Pumps, strainers and duct clamps in an uncrewed boat's machinery bay are reached through an opening that this cover closes. It lies flush in a 12 mm deck panel with a cut-out of 582 × 802 mm and 20 mm corners, on a tapped rim whose inner edge is 515 × 735 mm, with a gasket just inside that edge. The bay's breather lets 25 mbar build up either way, waves break over the deck and the boat may roll over; six covers are needed a year.

To lie flush the cover must be as thick as the panel round it, so I cut it from 12 mm phenolic laminate. At 580 × 800 mm with 20 mm corners it has 1 mm of play all round. The top is painted.

The bay's 25 mbar acts on 0.515 × 0.735 m, which lifts the cover with about 950 N. Sixteen M6 screws share that at 60 N each. Their number comes from the seal instead: they stand 152 to 181 mm apart, so the edge doesn't bow between them and let the gasket go slack.

The screws lie 19 mm in from the edge, over solid rim and outboard of the gasket, so their holes don't pierce the dry side. Their heads are countersunk and leave nothing for a line to catch. A laser would char laminate this thick, so the outline, the screw holes and the countersinks are all milled on a router.

The part in build123d (millimetres):

```python
"""Service hatch."""

import math
from build123d import *

DECK = 2155
SKIN = 8
BOND = 0.1  # glue line
UNDER_DECK = DECK - SKIN
MAIN_DECK_AT = Pos(0, 0, UNDER_DECK)
MAST_HATCH = (MAIN_DECK_AT, 1280, 2490, 490, 545, 12, 14, 6, 5, 3)
FLUSH_COAMING = 14
LEDGE_T = 8
SUNK = Pos(0, 0, -2 * BOND - FLUSH_COAMING - LEDGE_T)
HATCH_CORNER = 20
SCREW_SET_IN = 19


def hatch_corners(hatch, set_in):
    _, x0, x1, half0, half1 = hatch[:5]
    slope = (half1 - half0) / (x1 - x0)
    port = [(x, half0 + slope * (x - x0) - set_in * math.hypot(1, slope)) for x in (x0 + set_in, x1 - set_in)]
    return [(x, -y) for x, y in port] + port[::-1]


def hatch_holes(hatch):
    along, between = hatch[8:]
    points = hatch_corners(hatch, SCREW_SET_IN)
    return [(a[0] + (b[0] - a[0]) * k / n, a[1] + (b[1] - a[1]) * k / n)
            for a, b, n in zip(points, points[1:] + points[:1], (along - 1, between + 1) * 2) for k in range(n)]


def coaming_at(hatch):
    return hatch[0] * Pos(0, 0, SKIN + BOND)


def hatch_at(hatch):
    return coaming_at(hatch) * Pos(0, 0, hatch[6])


MAST_HATCH_AT = hatch_at(MAST_HATCH)
SERVICE_HATCH = (MAST_HATCH_AT * SUNK, 1830, 2410, 400, 400, MAST_HATCH[5], FLUSH_COAMING, 6, 4, 4)  # to reach pumps, filters and the ducts' clamps with the mast in place
CLEARANCE = {3: 3.4, 4: 4.5, 5: 5.5, 6: 6.6, 8: 9, 10: 11, 12: 13.5, 16: 17.5}


def countersinks(points, size, top):
    """For ISO 10642 screws."""
    with Locations(*[(x, y, top) for x, y in points]):
        CounterSinkHole(CLEARANCE[size] / 2, 1.12 * size, counter_sink_angle=90)


def outline(points, radius=0, plane=Plane.XY):
    """A polygon with rounded corners."""
    turn = sum(a[0] * b[1] - a[1] * b[0] for a, b in zip(points, [*points[1:], points[0]]))
    with BuildSketch(plane) as sketch:
        Polygon(*(points if turn > 0 else points[::-1]), align=None)
        if radius:
            fillet(sketch.vertices(), radius)
    return sketch.sketch


def hatch_sketch(hatch, set_in):
    return outline(hatch_corners(hatch, set_in), HATCH_CORNER)


hatch = SERVICE_HATCH

with BuildPart() as panel:
    extrude(hatch_sketch(hatch, 0), hatch[5])
    countersinks(hatch_holes(hatch), hatch[7], hatch[5])

result = panel.part
```
